An optical code disc of glass, 36 mm across, 1 mm thick and with a 12 mm bore, has to run true on a servo motor's shaft at up to 5000 rpm, with its height set by a foil at assembly and its angle fixed to the shaft. Measured from the shaft's last shoulder, the 5.99 mm stub ends at 12 mm and has a flat 2.5 mm from the axis over its last 5 mm; the disc's lower face belongs at 3.2 mm, optics begin 11 mm from the axis below it, and a circuit board with a 14 mm bore lies from 6 to 7.6 mm. A cover closes the space at 13.5 mm, the air reaches about 81 °C, and 30,000 hubs a year are needed.

The disc's seat and the bore must be square and concentric, so all of them are turned in one chucking from 6061 bar. Aluminium keeps the turning mass low.

The 6 mm bore slides on the stub with 0.01 mm. The hub is 11.5 mm long and starts 0.5 mm beyond the shoulder, so it can still move while the foil sets the disc's height.

An 18 mm flange, 2.7 mm thick, supports the glass and stays 2 mm clear of the optics. Above it the pilot is 11.92 mm. That leaves 0.04 mm a side in the disc for centring under a microscope and for adhesive. It also passes the board's bore with 1 mm to spare.

No turning tool leaves a sharp corner between flange and pilot: in a plain corner, a tool nose of 0.2 mm would hold a square-edged glass about 0.08 mm off its seat. So a groove 0.5 mm wide and 0.3 mm deep runs in the flange's face, round the foot of the pilot. The tool's radius ends 0.1 mm below the seat, and a ring 2.5 mm wide is left to carry the glass.

An M3 thread enters from the side, 9 mm from the lower end. That places it above the board and over the middle of the shaft's flat, so one set screw locks both height and angle. The wall gives nearly 3 mm of thread.

The model, in CadQuery:

```python
"""Encoder hub, with z = 0 at its lower end, 0.5 mm beyond the shaft's last shoulder.

STUB_Z, SHAFT_END, CODE_HUB_Z, CODE_Z and HUB_SCREW_Z count from the motor's flange face.
"""

import cadquery as cq

FRONT_L = 11
FRAME_L = 51.5
REAR_L = 5.5
REAR_Z = FRONT_L + FRAME_L
HOUSING_Z = REAR_Z + REAR_L
LEAD = 0.3  # lead-in chamfer
GLUE = 0.04
STUB_D = 6
STUB_Z = 102.5
SHAFT_END = 114.5
FLAT_L = 5
SEAT_Z = 32.5
BASE_Z = HOUSING_Z + SEAT_Z
CODE_BORE = 12
CODE_HUB_Z = STUB_Z + 0.5
CODE_FLANGE_D = 18
RELIEF_W, RELIEF_DEEP = 0.5, 0.3  # groove at the pilot's foot, so that the tool's radius stays below the glass
CODE_HUB_L, HUB_SCREW_Z = SHAFT_END - CODE_HUB_Z, SHAFT_END - FLAT_L / 2
SOCKET_H = 4.5
MASK_T = 0.5
OPTICAL_GAP = 0.2  # chrome to chrome, set on a foil; 0.13 when the motor is hot
CODE_Z = BASE_Z + SOCKET_H + MASK_T + OPTICAL_GAP

CODE_SEAT = CODE_Z - CODE_HUB_Z
CODE_HUB_CONTOUR = [
    (CODE_FLANGE_D / 2, 0), (CODE_FLANGE_D / 2, CODE_SEAT), (CODE_BORE / 2 - GLUE + RELIEF_W, CODE_SEAT),
    (CODE_BORE / 2 - GLUE + RELIEF_W, CODE_SEAT - RELIEF_DEEP), (CODE_BORE / 2 - GLUE, CODE_SEAT - RELIEF_DEEP),
    (CODE_BORE / 2 - GLUE, CODE_HUB_L - LEAD), (CODE_BORE / 2 - GLUE - LEAD, CODE_HUB_L)]

r = STUB_D / 2
hub = (
    cq.Workplane("XZ")
    .polyline([(r, LEAD), (r + LEAD, 0), *CODE_HUB_CONTOUR, (r, CODE_HUB_L)])
    .close()
    .revolve(360, (0, 0), (0, 1))
)
screw_hole = (
    cq.Workplane("XZ")
    .center(0, HUB_SCREW_Z - CODE_HUB_Z)
    .circle(3 / 2)
    .extrude(-CODE_FLANGE_D / 2)
)

result = hub.cut(screw_hole)
```
